The stator of a wheel motor stands still on the axle while the wheel turns round it. One part must join the two. Positions run along the axle from the tyre's middle, positive outward.

- Axle: knurled steel seat 18.05 mm across from +1 to +14 mm, with a 20 mm collar ending at +1.
- Stator stack: steel, bore 60 mm, from -9 to +16 mm. It is pushed on from the inner side.
- Coil links pass outside radius 34 mm at the outer end.
- Motor leads cross the stator's bore between -15 and 0 mm.
- Turning parts: a bearing boss up to radius 21.5 mm, from +14 mm outward, and the wheel's floor at +23.5 mm.
- Torque: 15 N·m peak, in both directions.
- Heat: 115 °C at the windings.
- 200,000 a year are needed.

The shape follows from what must stay free: leads on the inner side, a turning boss on the outer. A hub on the axle and a rim in the stack are joined by a thin web from +5 to +9 mm, between the two. Three spokes about 13 mm wide are left in it, and the windows save metal.

The hub stands against the axle's collar at +1 and ends at +12, 2 mm short of the bearing. A lip of 32.5 mm radius stops the stack at +16 and stays inside the coil links. It ends at +21, 2.5 mm from the turning floor.

Die-cast A380 gives this form in one shot. Only the two seats and their faces are turned, in one holding, so the stator runs true to the axle. Both are 0.05 mm presses. A 95 K rise takes about 0.017 mm from the grip on the axle and tightens the stack's. The stack's seat is knurled as well, to hold the reversing torque.

The model, in build123d:

```python
"""Stator carrier."""

from build123d import *

STACK_FROM = -9
STACK_TO = 16
STATOR_BORE_R = 30
CARRIER_SEAT_D = 18
CARRIER_FROM = 1
CARRIER_TO = 12
PRESS = 0.05


def drafted(sketch, z0, z1, draft):
    """The sketch, laid at z0 and drawn to z1, narrowing by the draft."""
    with BuildPart() as prism:
        extrude(sketch, abs(z1 - z0), dir=(0, 0, 1), taper=draft)
    return Pos(0, 0, z0) * (prism.part if z1 > z0 else prism.part.mirror(Plane.XY))


def outline(corners, radius=0):
    """A closed outline through the corners, which are rounded if a radius is given."""
    clockwise = sum(a[0] * b[1] - b[0] * a[1] for a, b in zip(corners, [*corners[1:], corners[0]])) < 0
    with BuildSketch() as sketch:
        Polygon(*(corners[::-1] if clockwise else corners), align=None)
        if radius:
            fillet(sketch.vertices(), radius)
    return sketch.sketch


def turned(profile, axis=Axis.Z):
    """A solid of revolution from (radius, place along the axis) corners."""
    with BuildPart() as solid:
        if axis == Axis.Z:
            revolve(Plane.XZ * outline(profile), axis)
        else:
            revolve(outline([(x, r) for r, x in profile]), axis)
    return solid.part


CARRIER_LIP_R, CARRIER_LIP_T, CARRIER_WEB, CARRIER_WALL, CARRIER_HUB_R = 32.5, 5, (5, 9), 3.2, 13.5


def carrier_windows():
    with BuildSketch() as sketch:
        Circle(STATOR_BORE_R - CARRIER_WALL - 2)
        Circle(CARRIER_HUB_R + 2, mode=Mode.SUBTRACT)
        with PolarLocations(STATOR_BORE_R / 2 + 3, 3, start_angle=60):
            Rectangle(STATOR_BORE_R, 13, mode=Mode.SUBTRACT)
        fillet(sketch.vertices(), 2.5)
    return sketch.sketch


stock = 0

seat, bore, inner = STATOR_BORE_R + PRESS / 2 + stock, CARRIER_SEAT_D / 2 - stock, STATOR_BORE_R - CARRIER_WALL
taper, edge, (web0, web1), top = (0.5 if stock else 0), (0 if stock else 0.5), CARRIER_WEB, STACK_TO + CARRIER_LIP_T
profile = [
    (bore + edge, CARRIER_FROM - stock), (CARRIER_HUB_R, CARRIER_FROM - stock), (CARRIER_HUB_R + 0.3, web0), (inner - 0.7, web0), (inner, STACK_FROM),
    (seat - edge, STACK_FROM), *([] if stock else [(seat, STACK_FROM + edge)]), (seat + taper, STACK_TO - stock), (CARRIER_LIP_R, STACK_TO - stock),
    (CARRIER_LIP_R - 0.1, top), (inner + 1.2, top), (inner - 0.4, web1), (CARRIER_HUB_R + 0.3, web1), (CARRIER_HUB_R, CARRIER_TO),
    (bore - taper, CARRIER_TO), *([] if stock else [(bore, CARRIER_FROM + edge)]),
]
with BuildPart() as carrier:
    add(turned(profile))
    add(drafted(carrier_windows(), web0 - 0.5, web1 + 0.5, 3), mode=Mode.SUBTRACT)

result = carrier.part
```
